In a robot's sealed bay a shelf carries the electrics and holds down a 34 kg battery, which pushes up with 670 N on bumps through foam pads 94 and 284 mm ahead of the datum. The datum is the rear pair of M6 screws; the front pair is 378 mm ahead, all 115 mm either side of centre, in welded supports that may stray.

It goes in through a hatch 336 mm wide, from -313 to 392 mm. Battery terminals come up at 328 mm, 60 mm either side and in the middle. Motor cables need 56 mm holes at -40 mm, 95 mm either side.

M4 units (forward, left): drivers (104, ±92), feet 182 x 100; contactor (252, -10), 74; fuses (252, 115), 82, and (252, 58), 56; converter (-126, 118), 86; receiver (-126, -130), 76. Board on M3: (-138, -10), 90 x 170, six posts. 60 a year.

All units screw down from above, and nobody can hold a nut underneath once the battery is in. So the shelf itself is tapped: 18 holes M4 and six M3. A 6 mm plate gives an M4 thread one and a half diameters of grip.

It is laser-cut 5052 aluminium, 603 x 328 mm, left bare. That passes the hatch with 4 mm at each side, and the metal spreads the drivers' heat in a bay without a fan. In bending it has plenty in hand: each screw pair takes half the battery's push, 335 N. At the terminals' cut-out, 72 mm from the front pair, that is 24 N m on 948 mm³, or 25 MPa.

A cut-out of 44 x 170 mm clears the battery's terminals, and two 56 mm holes pass the motor cables. The four fixing holes are slots with 6 mm of travel lengthwise, so that the shelf still fits when the welded supports have moved. But they are 7.6 mm wide, and a 10 mm screw head alone would bear on only 1.2 mm of soft plate at each side, 11 mm² in all, and sink in when tightened. So each of the four screws has a 12 mm washer under its head, which bears on 29 mm², and is tightened to no more than 5 N m. At that the screw pulls with some 4.2 kN: 145 MPa under the washer, where the head alone would press with 380, and the plate, in temper H32, yields at 160 or more. The rear pair then has 4 mm of travel, 1 mm ahead and 3 mm behind, as the drivers' feet begin 7 mm ahead of it. Slid to suit, the shelf still fits when each support is 2 mm off either way. The rear part, with the light units, overhangs.

The model, in build123d:

```python
"""Shelf. X runs forward, Y to the left and Z up from its underside; the origin is on the centre line, 38 mm behind the rear pair of M6 screws."""

from build123d import *

SIDES = (-1, 1)  # right, left
CLEAR = {3: 3.4, 4: 4.5, 5: 5.5, 6: 6.6, 8: 9, 10: 11, 12: 13}  # clearance holes
BULKHEAD_X = (61, 393)
MOTOR_N = 95
TERMINALS = (366, 60)
SHELF_X, SHELF_N, SHELF_T, SHELF_SCREW_N, SHELF_SLOT = (-175, 428), 164, 6, 115, 6
DRIVER, CONTACTOR, FUSE = (170, 116, 52, [(142, -92), (142, 92)]), (62, 50, 62, [(290, -10)]), (70, 34, 30, [(290, 115)])
SMALL_FUSE, CONVERTER, RECEIVER = (44, 22, 24, [(290, 58)]), (74, 64, 30, [(-88, 118)]), (64, 44, 22, [(-88, -130)])
MOTOR_LEAD_HOLES, LEAD_HOLE_D = [(-2, -MOTOR_N), (-2, MOTOR_N)], 56
BOARD = (100, 180)
BOARD_AT = (-100, -10)
BOARD_HOLES = [(x * (BOARD[0] / 2 - 5), y * (BOARD[1] / 2 - 5)) for x in SIDES for y in (-1, 0, 1)]
BULKHEAD_NUT_X = 23


def feet(unit):
    """The screw holes of a unit on the shelf, about its middle."""
    length, width = unit[:2]
    return [(x * (length / 2 + 6), y * (width / 2 - 8)) for x in SIDES for y in (SIDES if width > 100 else (0,))]


UNIT_SCREWS = [(x + u, y + v) for unit in (DRIVER, CONTACTOR, FUSE, SMALL_FUSE, CONVERTER, RECEIVER) for x, y in unit[3] for u, v in feet(unit)]
BOARD_POSTS = [(BOARD_AT[0] + x, BOARD_AT[1] + y) for x, y in BOARD_HOLES]
SHELF_SCREWS = [(x + way * BULKHEAD_NUT_X, s * SHELF_SCREW_N) for x, way in zip(BULKHEAD_X, SIDES) for s in SIDES]

with BuildPart() as shelf:
    with BuildSketch():
        with Locations((sum(SHELF_X) / 2, 0)):
            RectangleRounded(SHELF_X[1] - SHELF_X[0], 2 * SHELF_N, 10)
        with Locations((TERMINALS[0], 0)):
            RectangleRounded(44, 2 * TERMINALS[1] + 50, 10, mode=Mode.SUBTRACT)  # the battery's terminals
        with Locations(*SHELF_SCREWS):
            SlotCenterToCenter(SHELF_SLOT, CLEAR[6] + 1, mode=Mode.SUBTRACT)  # room for the welded bulkheads to stray; a 12 mm washer goes under each screw's head
        for places, d in ((MOTOR_LEAD_HOLES, LEAD_HOLE_D), (UNIT_SCREWS, 4), (BOARD_POSTS, 3)):
            with Locations(*places):
                Circle(d / 2, mode=Mode.SUBTRACT)
    extrude(amount=SHELF_T)

result = shelf.part
```
